A small rain sensor is screwed onto the lid of an outdoor machine, and its wires pass through the lid. Water must not follow them. Datum: on the seat, midway between its two bosses.
- Seat on the lid: flat, 23.8 × 44 mm, from x -13 to x +10.8 mm, where the lid's slope rises from it.
- Two bosses on it, 6.4 mm across and 2 mm high, at y ±13 mm; the sensor's foot comes down onto them, so the joint ends 2 mm high.
- Between them, a slot of 5 × 12.6 mm for the wires.
- The sensor's foot is a wall about 2.5 mm wide, with an outline of 18.6 × 36.6 mm and rounded corners.
- Rain and hosing, IPX5.
- Two small screws in plastic provide all the clamping force.
- 10,000 a year.

This is a flat ring between two flat faces, so it can be cut from foam sheet with a steel-rule die and needs no mould. The foam is closed-cell EPDM; open cells would let water through at this squeeze.

The sheet is 3 mm thick. The bosses stop the sensor at 2 mm, which squeezes the foam by a third however hard the screws are driven, and foam asks little force of them.

The outline is 21.2 × 39.2 mm with corners of 8 mm. It stands 1.3 mm outside the sensor's foot all round, so a slightly shifted gasket still covers the wall. Toward +x it ends 0.2 mm short of the lid's slope; if it shifts and touches, only the foam outside the wall is lifted.

One window of 7 × 33 mm clears both bosses and the wire slot. The bosses locate the gasket with about 0.3 mm of play. At the window's ends 1.8 mm of the wall still bears on foam, which is the narrowest sealing land.

CAD program (CadQuery, mm):

```python
"""Rain gasket."""

import cadquery as cq

RAIN = [(-120, 18), (-102, 18)]
RAIN_GASKET_T = 3
RAIN_SCREW_Y = 13


def oblong(length, width, radius):
    return (
        cq.Workplane("XY")
        .rect(length, width)
        .extrude(RAIN_GASKET_T)
        .edges("|Z")
        .fillet(radius)
    )


# Outline and window, each with its corner radius.
gasket = oblong(RAIN[1][0] - RAIN[0][0] + 2 * 1.6, 2 * (RAIN[0][1] + 1.6), 8)
window = oblong(7, 2 * RAIN_SCREW_Y + 7, 3)

result = gasket.cut(window)
```
